- Task: wipe dust off a rail ahead of a rolling carriage and keep oil in.
- Datum: rail's centre plane and foot.
- Rail: 9 × 6.5 mm. A raceway in each side has about 1 mm radius round a point 4.9 mm out and 4.2 mm up. Behind it is a slot 0.8 mm high, its floor 3.4 mm out.
- A 0.3 mm steel core is bonded in, flush with the back: 18 mm wide, 3 to 9.35 mm up, with an opening 11 mm wide that reaches 6.9 mm up. The upper corners of both core and opening are bevelled by 1.2 mm.
- Screw heads, 2.8 mm across, must bear on the core at ±5.2 mm, 8 mm up.
- An oiler's needle enters at the centre, 8 mm up.
- Room: 3 mm along the rail, on a cap 19.8 mm wide, 2.1 to 9.6 mm up.
- Drag: below 0.5 N for two seals. Mineral oil, 0 to 60 °C.
- Yearly need: 200,000.

Mineral oil would swell natural rubber, so the seal is nitrile, moulded onto its core.

Its 1.2 mm thick body stays 0.15 mm clear of the rail. Only a lip touches, 0.25 mm thick and 0.5 mm long. It slants in until its free shape overlaps the rail by up to 0.08 mm, so it bends aside and presses lightly. I estimate 0.3 N of drag for two seals, still to be tested. The lip follows the rail's top, sides and raceways. Two tabs fill the slots with 0.1 mm of play.

Round seats of 2.9 mm bare the core for the screw heads, so rubber cannot creep in the clamp. Two 1.4 mm dimples are left by the mould pins that hold the core down. A notch 2 mm wide and 0.4 mm deep guides the needle to its 1.2 mm hole.

The model, in FreeCAD:

```python
"""End seal. The face that meets the cap lies on z = 0; y is the height above the rail's foot."""

import math

import FreeCAD as App
import Part
from FreeCAD import Vector

RAIL_W = 9
RAIL_H = 6.5
RAIL_CHAMFER = 0.3
SLOT_W, SLOT_X = 0.8, 3.4  # width and floor of the wire slots
BALL_D = 2
RACE_X, RACE_Z = 4.9, 4.2  # centre of a loaded row
TURN_R = 1.6
TURN_X = RACE_X + TURN_R
BODY_CHAMFER = 0.4
SCREW_X = 5.2
SCREW_Z = 8
CAP_W = 19.8
CAP_TOP = 9.6
CAP_BOTTOM = 2.1
CAP_CHAMFER = 1
OIL_D = 1.2
SEAL_T, SEAL_R, SEAT_D, NOTCH_W, NOTCH_DEPTH, DIMPLE_X, DIMPLE_D = 1.2, 0.3, 2.9, 2, 0.4, 7.6, 1.4
CORE_T, CORE_W, CORE_TOP, CORE_BOTTOM, CORE_CHAMFER, CORE_R = 0.3, 18, 9.35, 3, 1.2, 0.3
CORE_GAP_W, CORE_GAP_Z = 11, 6.9  # the core's opening for the rail
LIP_T, LIP_L, LIP_ROOT, TAB_PLAY = 0.25, 0.5, 0.15, 0.1  # the last two are gaps to the rail
LIP_PRESS = 0.08  # the lip slants in; its tip is drawn into the rail, which bends it aside


def pair(x, y, z=0):
    """A place and its mirror image across the rail."""
    return [Vector(x, y, z), Vector(-x, y, z)]


def wire_slots(inset):
    length, width = RAIL_W / 2 - SLOT_X, SLOT_W - 2 * inset
    return [
        Part.makeBox(length, width, SEAL_T, p - Vector(length / 2, width / 2, 0))
        for p in pair((RAIL_W / 2 + SLOT_X) / 2 + inset, RACE_Z)
    ]


def rail_room(gap, z=0, side=1):
    """The rail's outline above the carriage's underside, grown by a gap.

    The edges run from the foot on the given side, over the rail, to the other foot.
    """
    x = RAIL_W / 2 + gap
    top = RAIL_H + gap
    c = RAIL_CHAMFER + gap / 2
    r = BALL_D / 2 - gap
    h = math.sqrt(r**2 - (RACE_X - x) ** 2)  # half the height of the raceway's mouth

    def at(px, py):
        return Vector(side * px, py, z)

    over = Part.makePolygon([
        at(x, RACE_Z + h), at(x, top - c), at(x - c, top),
        at(c - x, top), at(-x, top - c), at(-x, RACE_Z + h),
    ])
    return [
        Part.makeLine(at(x, CAP_BOTTOM), at(x, RACE_Z - h)),
        Part.Arc(at(x, RACE_Z - h), at(RACE_X - r, RACE_Z), at(x, RACE_Z + h)).toShape(),
        *over.Edges,
        Part.Arc(at(-x, RACE_Z + h), at(r - RACE_X, RACE_Z), at(-x, RACE_Z - h)).toShape(),
        Part.makeLine(at(-x, RACE_Z - h), at(-x, CAP_BOTTOM)),
    ]


def end_outline(gap):
    """Outline of the seal: a U that follows the rail, with a tongue in each raceway."""
    foot = RAIL_W / 2 + gap
    x = CAP_W / 2
    outside = Part.makePolygon([
        Vector(-foot, CAP_BOTTOM, 0),
        Vector(BODY_CHAMFER - x, CAP_BOTTOM, 0),
        Vector(-x, CAP_BOTTOM + BODY_CHAMFER, 0),
        Vector(-x, CAP_TOP - CAP_CHAMFER, 0),
        Vector(CAP_CHAMFER - x, CAP_TOP, 0),
        Vector(x - CAP_CHAMFER, CAP_TOP, 0),
        Vector(x, CAP_TOP - CAP_CHAMFER, 0),
        Vector(x, CAP_BOTTOM + BODY_CHAMFER, 0),
        Vector(x - BODY_CHAMFER, CAP_BOTTOM, 0),
        Vector(foot, CAP_BOTTOM, 0),
    ])
    return Part.Face(Part.Wire(rail_room(gap) + outside.Edges))


def lip_outline(gap, z):
    outer = RAIL_W / 2 + gap + LIP_T
    inner = RAIL_W / 2 + gap
    return Part.Wire(
        rail_room(gap + LIP_T, z)
        + [Part.makeLine(Vector(-outer, CAP_BOTTOM, z), Vector(-inner, CAP_BOTTOM, z))]
        + rail_room(gap, z, -1)
        + [Part.makeLine(Vector(inner, CAP_BOTTOM, z), Vector(outer, CAP_BOTTOM, z))]
    )


def core_outline():
    x, gap_x = CORE_W / 2, CORE_GAP_W / 2
    half = [
        (gap_x - CORE_CHAMFER, CORE_GAP_Z),
        (gap_x, CORE_GAP_Z - CORE_CHAMFER),
        (gap_x, CORE_BOTTOM),
        (x, CORE_BOTTOM),
        (x, CORE_TOP - CORE_CHAMFER),
        (x - CORE_CHAMFER, CORE_TOP),
    ]
    points = [Vector(px, py, 0) for px, py in half]
    points += [Vector(-px, py, 0) for px, py in reversed(half)]
    return Part.Face(Part.makePolygon(points + points[:1]))


# with tabs that shut the wire slots
seal = end_outline(LIP_ROOT).extrude(Vector(0, 0, SEAL_T))
seal = seal.multiFuse(wire_slots(TAB_PLAY)).removeSplitter()
rim = [e for e in seal.Edges if e.CenterOfMass.z > SEAL_T - 1e-4]
seal = seal.makeFillet(
    SEAL_R, [e for e in rim if abs(e.CenterOfMass.x) > TURN_X or e.CenterOfMass.y > SCREW_Z]
)

# root and tip of the wiping lip
lip = Part.makeLoft(
    [lip_outline(LIP_ROOT, SEAL_T), lip_outline(-LIP_PRESS, SEAL_T + LIP_L)], True, True
)
seal = seal.fuse(lip).removeSplitter()

core = core_outline().extrude(Vector(0, 0, CORE_T))
core = core.makeFillet(CORE_R, [e for e in core.Edges if e.BoundBox.ZLength > CORE_T / 2])
seal = seal.cut(core)

# notch that leads the oiler's needle to the inlet
r = NOTCH_W / 2
z = SEAL_T - NOTCH_DEPTH
notch_end = 2 * CAP_TOP - SCREW_Z
notch_sides = Part.makePolygon([
    Vector(r, SCREW_Z, z), Vector(r, notch_end, z), Vector(-r, notch_end, z), Vector(-r, SCREW_Z, z),
])
notch_tip = Part.Arc(Vector(-r, SCREW_Z, z), Vector(0, SCREW_Z - r, z), Vector(r, SCREW_Z, z)).toShape()
notch = Part.Face(Part.Wire(notch_sides.Edges + [notch_tip]))
seal = seal.cut(notch.extrude(Vector(0, 0, NOTCH_DEPTH)))

for p in pair(SCREW_X, SCREW_Z, CORE_T):
    seal = seal.cut(Part.makeCylinder(SEAT_D / 2, SEAL_T + LIP_L - CORE_T, p))
for p in pair(DIMPLE_X, RACE_Z):
    seal = seal.cut(Part.makeCylinder(DIMPLE_D / 2, SEAL_T, p))
seal = seal.cut(Part.makeCylinder(OIL_D / 2, SEAL_T, Vector(0, SCREW_Z, 0)))

result = seal.removeSplitter()
Part.show(result)
```
